A bump trap hangs from the vapour duct of a rotary evaporator by one female joint, and this is that joint. Height 0 is the end face of the trap's neck; heights run towards the duct.

Neck: borosilicate glass 3.3, 32 mm outside, 26.4 mm inside. Duct: male 24/40 standard taper, 1:10 on the diameter, 20.0 mm across at height 9.3 mm and 24.0 mm at 49.3 mm. A size 24 clip must catch on your outside near the mouth. Keep the whole joint under 60 mm long and 45 mm across.

The flask hangs below with 5 N, taken as sideways, 147.5 mm under height 0, and it all turns together. A hand may push the trap's lower tip sideways with 100 N, 97.5 mm under height 0. Full vacuum draws the duct in with about 45 N. Caught liquid is poured out this way. It sees hot solvent vapour and the autoclave. Quantity: 2,000 a year.

Fusing to the neck asks for the same glass, borosilicate 3.3, and the same section. I start from 32 × 2.8 mm tube, tool it on a mandrel on the glass lathe and roll a bead at the mouth.

The outside runs from 30 mm under the bead to 28 mm at the foot. Round the duct's taper that leaves 3.2 to 4 mm of wall. At the foot the flask gives about 5 × 155 / 1,594 = 0.5 MPa, which the glass bears easily. The hand gives about 100 × 105 / 1,594 = 6.6 MPa, and the fillet under the foot raises it about 1.5 times, to 10 MPa. That is over the 7 MPa usually allowed for lasting tension in this glass. It will do for a brief push, under which glass bears about twice as much, 14 MPa, but leaves little to spare, so a trap scratched there should be scrapped.

The bead is 37 mm across and stands 3.5 mm proud, which gives the clip a ledge. The rim lies 1.2 mm beyond the taper and is rounded, so the duct's cone finds its way in without chipping the edge.

Below the taper a rounded throat opens to the neck's bore. It gives the grinding tool a clean end and liquid a smooth way out.

The taper carries 0.3 mm a side and is ground to a plug gauge after fusing and annealing, since both could distort it.

The model, in CadQuery:

```python
"""Socket. stock: glass left in the taper for grinding."""

import cadquery as cq

TAPER = 1 / 10  # of the ground joint, on the diameter
NECK_D = 32
NECK_WALL = 2.8  # that of the socket's tube
SOCKET_D = 24
SOCKET_L = 40
SOCKET_TOP_D = 30
SOCKET_FOOT_D = 28
LEAD_IN = 1.2
LIP_R = 4
BEAD_D = 37
BEAD_R = 2.3
BEAD_BLEND_R = 1
COLLAR_H = 5
COLLAR_STEP = 2.3
COLLAR_R = 3
RUN_OUT = 2  # from the socket's foot up to the ground length
THROAT_L = 1  # the taper runs on into a rounded throat
FLARE_Z = 3.5  # where the throat has opened to the neck's bore
SOCKET_END_D = SOCKET_D - TAPER * SOCKET_L
NECK_BORE = NECK_D - 2 * NECK_WALL
SOCKET_FOOT_Z = COLLAR_H + COLLAR_STEP
GROUND_Z = SOCKET_FOOT_Z + RUN_OUT
MOUTH_Z = GROUND_Z + SOCKET_L
RIM_Z = MOUTH_Z + LEAD_IN


def corners(low, high):
    """The corners of a wall's section between two heights."""
    return cq.selectors.BoxSelector((0, low + 0.01, -1), (BEAD_D, high - 0.01, 1))


def corner(point):
    """The corner of a wall's section at a point."""
    return cq.selectors.NearestToPointSelector((point[0], point[1], 0))


stock = 0

bead_x, bead_z = BEAD_D / 2 - BEAD_R, RIM_Z - BEAD_R
under_bead = (SOCKET_TOP_D / 2, bead_z - BEAD_R)
lip = (SOCKET_D / 2 + LEAD_IN, RIM_Z)
throat = ((SOCKET_END_D - TAPER * THROAT_L) / 2 - stock, GROUND_Z - THROAT_L)
wall = (
    cq.Sketch()
    # Collar and outside, bead, then lead-in, taper and throat
    .segment((NECK_BORE / 2, 0), (NECK_D / 2, 0))
    .segment((NECK_D / 2, COLLAR_H))
    .segment((SOCKET_FOOT_D / 2, SOCKET_FOOT_Z))
    .segment(under_bead)
    .segment((bead_x, bead_z - BEAD_R))
    .arc((bead_x + BEAD_R, bead_z), (bead_x, RIM_Z))
    .segment(lip)
    .segment((SOCKET_D / 2 - stock, MOUTH_Z))
    .segment(throat)
    .segment((NECK_BORE / 2, FLARE_Z))
    .close()
    .assemble()
    .reset()
    .vertices(corners(0, GROUND_Z))
    .fillet(COLLAR_R)
    .reset()
    .vertices(corner(under_bead))
    .fillet(BEAD_BLEND_R)
    .reset()
    .vertices(corner(lip))
    .fillet(LIP_R)
    .reset()
)
socket = cq.Workplane("XZ").placeSketch(wall).revolve(360, (0, 0, 0), (0, 1, 0))

result = socket
```
